When an air piston brakes, the Ø3 rod of its shock absorber pushes on this part with about 600 N; a fitter moves the part up to 2.1 mm outward to shorten the braking stroke. Taking the rod's contact face as zero at full stroke, the part lies in a Ø14 bore on a lip of Ø12, and a fixed cover beyond it begins at 3.6 mm with a Ø8 bore to 15.6, then an M6 × 0.75 thread to 23.1 and a 3 mm lock nut. A closed cap leaves room to 29.4 mm, the bore holds air at 8 bar, and 3,000 are needed a year.

Both ends of the setting have to be built in, so the contact end is a Ø13.6 head, 1.5 mm thick. At full stroke it rests on the lip, and 2.1 mm further out it meets the cover. It can't be screwed far enough in to bottom the absorber, or out past the cover.

Behind the head, a Ø7.96 body slides in the Ø8 bore and carries an O-ring, which keeps the air off the thread. The M6 × 0.75 thread follows after a Ø4.9 relief, the thinnest section that the rod loads: 600/18.9 mm² = 32 MPa.

At 26.7 mm long the screw passes right through the lock nut, and at its outermost setting it still clears the cap by 0.6 mm. A 3 mm hexagon socket in the end takes a key while the nut is tightened. The screw is turned from heat-treated 42CrMo4, because the rod strikes it at every second swing, then broached and blackened.

The part in build123d (millimetres):

```python
"""Stroke screw."""

import math
from collections import namedtuple
from build123d import *

Tapped = namedtuple("Tapped", "d pitch thread depth")  # a tapped hole: size, pitch, depth of the thread and of its drilling
Drilled = namedtuple("Drilled", "d depth")
EDGE = 0.3  # broken edges
LEAD = 0.5  # lead-in of bores and spigots
DRILL_POINT = 140
SLIP = 0.04  # what a spigot is under its bore
SEAL_GROOVE_W, SEAL_GROOVE_H = 2, 1.2  # for a 1.5 cord at rest
ANVIL_BORE = 8
STROKE_THREAD_D = 6
ANVIL_HEAD_D, ANVIL_HEAD_T = 13.6, 1.5  # ends the setting both ways
ANVIL_L = 11.5
ANVIL_SEAL_AT = 5.5
STROKE_RELIEF_D, STROKE_THREAD_START, STROKE_SCREW_L, STROKE_KEY, STROKE_KEY_DEPTH = 4.9, 13.5, 26.7, 3, 3
STROKE_KEY_PILOT = Drilled(3.05, STROKE_KEY_DEPTH + 1)


def half_section(points):
    """The sketch of a turned shape, from its (diameter, z) corners."""
    with BuildSketch(Plane.XZ) as section:
        Polygon(*[(d / 2, z) for d, z in points], align=None)
    return section.sketch


def groove(d, floor_d, start, width):
    """The four corners of a turned groove."""
    return [(d, start), (floor_d, start), (floor_d, start + width), (d, start + width)]


def point_length(d, point=DRILL_POINT):
    return d / 2 / math.tan(math.radians(point / 2))


def hole(size, mouth=0, point=DRILL_POINT):
    """What a drill, and a tap after it, take out below z = 0."""
    drill = size.d - size.pitch if isinstance(size, Tapped) else size.d
    corners = [(0, 0), (size.d + 2 * mouth, 0)] + [(size.d, -mouth)] * bool(mouth)
    if isinstance(size, Tapped):
        corners += [(size.d, -size.thread), (drill, -size.thread)]
    if not isinstance(size, Tapped) or size.depth > size.thread:
        corners.append((drill, -size.depth))
    with BuildPart() as cutter:
        revolve(half_section(corners + [(0, -size.depth - point_length(drill, point))]), Axis.Z)
    return cutter.part


ANVIL_D = ANVIL_BORE - SLIP
STROKE_SCREW_OUTLINE = [
    (ANVIL_HEAD_D - 2 * EDGE, 0), (ANVIL_HEAD_D, EDGE), (ANVIL_HEAD_D, ANVIL_HEAD_T), (ANVIL_D, ANVIL_HEAD_T),
    *groove(ANVIL_D, ANVIL_BORE - 2 * SEAL_GROOVE_H, ANVIL_SEAL_AT, SEAL_GROOVE_W),
    (ANVIL_D, ANVIL_L - EDGE), (ANVIL_D - 2 * EDGE, ANVIL_L), (STROKE_RELIEF_D, ANVIL_L), (STROKE_RELIEF_D, STROKE_THREAD_START),
    (STROKE_THREAD_D, STROKE_THREAD_START), (STROKE_THREAD_D, STROKE_SCREW_L - LEAD), (STROKE_THREAD_D - 2 * LEAD, STROKE_SCREW_L)]

with BuildPart() as screw:
    revolve(half_section(STROKE_SCREW_OUTLINE + [(0, STROKE_SCREW_L), (0, 0)]), Axis.Z)
    with BuildSketch(Plane.XY.offset(STROKE_SCREW_L)):
        RegularPolygon(STROKE_KEY / 2, 6, major_radius=False)
    extrude(amount=-STROKE_KEY_DEPTH, mode=Mode.SUBTRACT)
    with Locations((0, 0, STROKE_SCREW_L)):
        add(hole(STROKE_KEY_PILOT), mode=Mode.SUBTRACT)

result = screw.part
```
